Wires pass through the hollow motor shaft of a robot joint. They need a guard that turns with the slow output and also carries its encoder ring. Heights are from the guard's output end.

- 0 to 7.5 mm: held in the output flange's 10 mm H7 bore.
- 7.5 to 10.5 mm: centres the gear's flexible cup, bore 11 mm.
- 20.7 to 24.7 mm: an 11 mm lip seal runs on it at up to 3,000 rpm, in grease.
- 26 to 74 mm: inside the motor shaft, bore 12 mm, without touching.
- 75 to 77 mm: seat for a glued encoder ring, bore 10 mm. Runout here spoils each single reader's angle; two readers face each other across the ring, and their mean cancels it.
- Plugs need an 8 mm clear bore.
- 0 to 50 °C; 18,000 a year.

Everything here hangs on one common axis: press seat, cup, seal and encoder. So the outside is ground in one holding, after turning from precision steel tube.

The body is 10.99 mm. It slides into the cup with 0.01 mm of play and clears the motor shaft by 0.5 mm all round. The foot steps down to 10.02 mm for a light press fit with retaining compound, and its shoulder stops against the flange. The head steps down to 9.95 mm, which leaves a glue gap under the encoder ring. The lip seal passes over this head before the ring is glued on, and the square step there, from 9.95 to 10.49 mm, can nick its lip, which is narrower than 11 mm until stretched. So a cap on the head, tapered up to 10.5 mm, guides the lip over; the head comes out beyond the motor shaft, where the cap is drawn off.

An 8.3 mm bore passes the plugs and leaves walls of 1.3 mm in the body and 0.86 mm at the foot. Tempered 42CrMo4 suits such a thin pressed wall and resists wear under the lip, which rubs at π × 11 mm × 50/s = 1.7 m/s. Both mouths widen in a cone toward 8.9 mm. Left plain, each would end there in a sharp corner of 104°, on which the wires can rub where they bend away. So both corners are rounded to 0.2 mm, which leaves end faces 0.15 mm wide at the foot and 0.12 mm at the head.

The part in OpenSCAD (millimetres):

```openscad
// Small cable tube. z = 0 is the joint's origin: the output end lies at z = -52.5, the encoder end at z = 24.5.

$fn = 96;

LEAD = 0.4;  // lead-in chamfers
MOUTH_ROUND = 0.2;  // radius of the corners where the wires bend away
REGISTER = 0.01;  // play of the pilots that centre the flexspline, off the shaft
PRESS = 0.022;  // interference of the ground cable tube in its reamed bore, H7/r6; it goes in with retaining compound
BOND = 0.05;  // glue gap
BOARD_ROOM = 14.5;  // the room for brake and encoders under the board
RING_THICK = 2;
READER_GAP = 0.5;
OUTPUT_READER = 2;  // height

hub_z = -52.5;
boss_z = -45;
tube_od = 11;
tube_id = 8.3;
cover_z = 12.5;
tube_end = tube_od - 1;
board_z = cover_z + BOARD_ROOM;
output_ring_z = board_z - OUTPUT_READER - READER_GAP - RING_THICK;
end_z = output_ring_z + RING_THICK;

skin = (tube_od - REGISTER) / 2;
foot_r = (tube_end + PRESS) / 2;
head_r = (tube_end - BOND) / 2;

// The same line of points from its other end.
function backward(points) = [for (i = [len(points) - 1:-1:0]) points[i]];

// From the end face, round the corner and along the cone, to the bore.
function tube_mouth(end, inward, wide = 0.3, deep = 3 * LEAD, steps = 12) =
    let (
        slant = norm([wide, deep]),
        corner = tube_id / 2 + wide,
        cut = MOUTH_ROUND * (slant - wide) / deep,  // the round starts so far from the sharp corner
        turn = atan2(deep, wide)
    )
    [
        for (i = [0:steps])
            let (a = turn * i / steps)
            [corner + cut - MOUTH_ROUND * sin(a), end + inward * MOUTH_ROUND * (1 - cos(a))],
        [tube_id / 2, end + inward * deep]
    ];

tube_foot = [
    [foot_r - 0.25, hub_z],
    [foot_r, hub_z + 0.8],
    [foot_r, boss_z],
    [skin - 0.1, boss_z],
    [skin, boss_z + LEAD]
];

// The seat of the encoder ring; a tapered cap guides the seal's lip over its step.
tube_head = [
    [skin, output_ring_z - 1],
    [skin - 0.25, output_ring_z],
    [head_r, output_ring_z],
    [head_r, end_z - 0.3],
    [head_r - 0.25, end_z]
];

rotate_extrude()
    polygon(concat(
        backward(tube_mouth(hub_z, 1)),
        tube_foot,
        tube_head,
        tube_mouth(end_z, -1)
    ));
```
